At each end of a robot's parallel rod a self-aligning bearing is pushed into a 90 mm bore (made 0.03 mm under size) and needs something behind it that keeps its outer ring in place and carries a 60 × 80 × 8 mm shaft seal. Measured from the rod's mid-plane, the bearing ends at 11.5 mm, the seal lies from 23 to 31 mm, the rod's face is at 33 mm, and an M8 set screw can reach in radially at 19 mm; two ends on 400 robots make 800 pieces a year, which see grease inside, wash water outside and no turning load.

The seal is smaller than the bearing, so it can't sit in the bearing's bore directly. A ring turned from C45 fills the 5 mm all round between seal and bore.

It is 21.5 mm long, from the bearing's face to the rod's face, and its bore is a plain 80 mm, so the seal is pressed in from outside. The outside is 90.045 mm, which grips the undersized bore by 0.075 mm.

A press fit alone could creep under side knocks. A groove 8.5 mm wide and 1 mm deep therefore takes the end of the set screw. It lies almost wholly between bearing and seal, so the screw bears on the ring where nothing runs or seals inside it. The wall there is still 4 mm. Small chamfers at both ends lead the ring into the bore and the seal into the ring.

CAD program (build123d, mm):

```python
"""Seal ring."""

import math
from collections import namedtuple
from functools import cache
from build123d import *

Eye = namedtuple("Eye", "x y r")  # in an outline: an arc about this point; a plain (x, y, r) is a corner rounded by r
Turning = namedtuple("Turning", "start outside inside threads edge roots", defaults=((), (), 0.5, ()))  # steps (diameter, up to z) from start; roots: shoulders (z, radius)
Ring = namedtuple("Ring", "bore d width")
DRAFT = 2
COUNTERSINK = 0.5  # breaks the mouth of a hole that stays open in a flat face
PRESS = 0.075
SEAT_FIT = 0.03  # a bearing's seat is this much under its outer ring: N7
PITCH = {3: 0.5, 4: 0.7, 5: 0.8, 6: 1, 8: 1.25, 10: 1.5, 12: 1.75, 16: 2, 20: 2.5, 24: 3, 40: 1.5, 60: 2, 70: 2, 208: 3}
CLEAR = {3: 3.4, 4: 4.5, 5: 5.5, 6: 6.6, 8: 9, 10: 11, 12: 13.5, 16: 17.5, 20: 22, 24: 30}
LOCK_SCREW = 8
LOCK_DEPTH = 1
ROD_BEARING = Ring(50, 90, 23)
PIVOT_SEAL = Ring(60, 80, 8)
ROD_HALF = 33


def outline(points, inset=0.0):
    """The face inside corners and eyes, which are listed anticlockwise."""
    spots = [(Vector(p[0], p[1]), p.r if isinstance(p, Eye) else 0) for p in points]
    out = [(b - a).normalized().rotate(Axis.Z, -math.degrees(math.acos((ra - rb) / (b - a).length))) for (a, ra), (b, rb) in zip(spots, spots[1:] + spots[:1])]
    arcs = []
    for point, (centre, radius), before, after in zip(points, spots, out[-1:] + out, out):
        if not radius:
            radius = math.copysign(point[2], before.cross(after).Z)
            centre -= (before + after) * (radius / (1 + before.dot(after)))
        arcs.append(Edge.make_tangent_arc(centre + before * (radius - inset), before.rotate(Axis.Z, 90), centre + after * (radius - inset)))
    return Face(Wire([edge for arc, following in zip(arcs, arcs[1:] + arcs[:1]) for edge in (arc, Edge.make_line(arc @ 1, following @ 0))]))


def oblong(x0, x1, y0, y1, r):
    return [(x0, y0, r), (x1, y0, r), (x1, y1, r), (x0, y1, r)]


def slab(points, z0, z1, edge=0.0, draft=DRAFT, on=Plane.XY):
    """An outline drawn from z0 to z1 with draft, its far edge rounded."""
    with BuildPart() as part:
        extrude(Pos(0, 0, z0) * outline(points), abs(z1 - z0), dir=(0, 0, 1), taper=draft)
        if edge:
            fillet(part.faces().sort_by(Axis.Z)[-1].edges(), edge)
    return on.location * (part.part if z1 > z0 else part.part.mirror(Plane.XY.offset(z0)))


def lathed(points, radius=0.0):
    """The solid of revolution of (r, z) points about Z; radius rounds the corners between its ends."""
    with BuildPart() as part:
        with BuildSketch(Plane.XZ) as section:
            Polygon(*points, align=None)
            if radius:
                low, high = min(z for _, z in points), max(z for _, z in points)
                fillet([v for v in section.vertices() if v.X > 0 and low + 0.01 < v.Y < high - 0.01], radius)
        revolve(axis=Axis.Z)
    return part.part


def seat_room(seat):
    """What the cutter takes out, with the lead-in chamfer at the mouth."""
    r, depth = seat.d / 2, abs(seat.mouth - seat.floor)
    if seat.long or seat.wide:
        room = slab(oblong(-seat.long / 2, seat.long / 2, -seat.wide / 2, seat.wide / 2, r), 0, depth, draft=0)
    else:
        room = lathed([(0, 0), (r, 0), *([(r, depth - seat.lead)] if seat.lead else []), (r + seat.lead, depth), (0, depth)])
    return seat.on.location * Plane((seat.x, seat.y, seat.floor), x_dir=(1, 0, 0), z_dir=(0, 0, seat.mouth - seat.floor)).location * room


def hole_room(hole):
    """A drilled hole with its point; a thread is plain, at its major diameter."""
    r = hole.d / 2
    wall = [(hole.tap / 2, -1), (hole.tap / 2, hole.thread), (r, hole.thread)] if hole.tap else [(r, -1)]
    if hole.sink:
        wall[:1] = [(hole.sink / 2 + 1, -1), (hole.sink / 2 - COUNTERSINK, COUNTERSINK)]
    return Plane(hole.at, z_dir=hole.along).location * lathed([(0, -1), *wall, (r, hole.depth), (0, hole.depth + 0.6 * r)])


def machine(seats=(), holes=()):
    """Cuts seats and holes in the part that is being built."""
    for rooms in ([seat_room(seat) for seat in seats], [hole_room(hole) for hole in holes]):
        if rooms:
            add(rooms, mode=Mode.SUBTRACT, clean=False)


SEAL_RING_LOCK = 19


def is_groove(steps, k):
    return 0 < k < len(steps) - 1 and steps[k - 1][0] == steps[k + 1][0] > steps[k][0] and steps[k][1] - steps[k - 1][1] < 16


def step_line(piece, way):
    """The (r, z) corners of a turned piece's outside (way 1) or bore (way -1); all edges but a groove's are chamfered."""
    steps = piece.outside if way > 0 else piece.inside or [(0, piece.outside[-1][1])]
    line = []
    for k, (d, z1) in enumerate(steps):
        z0 = steps[k - 1][1] if k else piece.start
        edge = 0.7 * PITCH[d] if (way, k) in piece.threads and way > 0 else piece.edge
        for z, inward, other in ((z0, 1, k - 1), (z1, -1, k + 1)):
            drop = way * (d - steps[other][0]) / 2 if 0 <= other < len(steps) else math.inf
            line += [(d / 2 - way * edge, z), (d / 2, z + inward * edge)][::inward] if d > CLEAR[10] and drop > edge and not is_groove(steps, other) else [(d / 2, z)]
    return line


def turned(piece, holes=(), seats=()):
    with BuildPart() as part:
        with BuildSketch(Plane.XZ) as section:
            Polygon(*step_line(piece, 1), *step_line(piece, -1)[::-1], align=None)
            for z, radius in piece.roots:
                fillet(section.vertices().filter_by_position(Axis.Y, z - 0.01, z + 0.01).sort_by(Axis.X)[0], radius)
        revolve(axis=Axis.Z)
        machine(seats, holes)
    return part.part


def grooved(d, root, middle, width, end):
    return [(d, middle - width / 2), (root, middle + width / 2), (d, end)]


def locked_seat(d, middle, end, fit=PRESS):
    """Steps of a pressed seat, with the groove for its set screw."""
    return grooved(d + fit, d - 2 * LOCK_DEPTH, middle, LOCK_SCREW + 0.5, end)


SEAL_RING = Turning(ROD_BEARING.width / 2, locked_seat(ROD_BEARING.d, SEAL_RING_LOCK, ROD_HALF, PRESS - SEAT_FIT), [(PIVOT_SEAL.d, ROD_HALF)])


@cache
def make_seal_ring():
    return turned(SEAL_RING)


result = make_seal_ring()
```
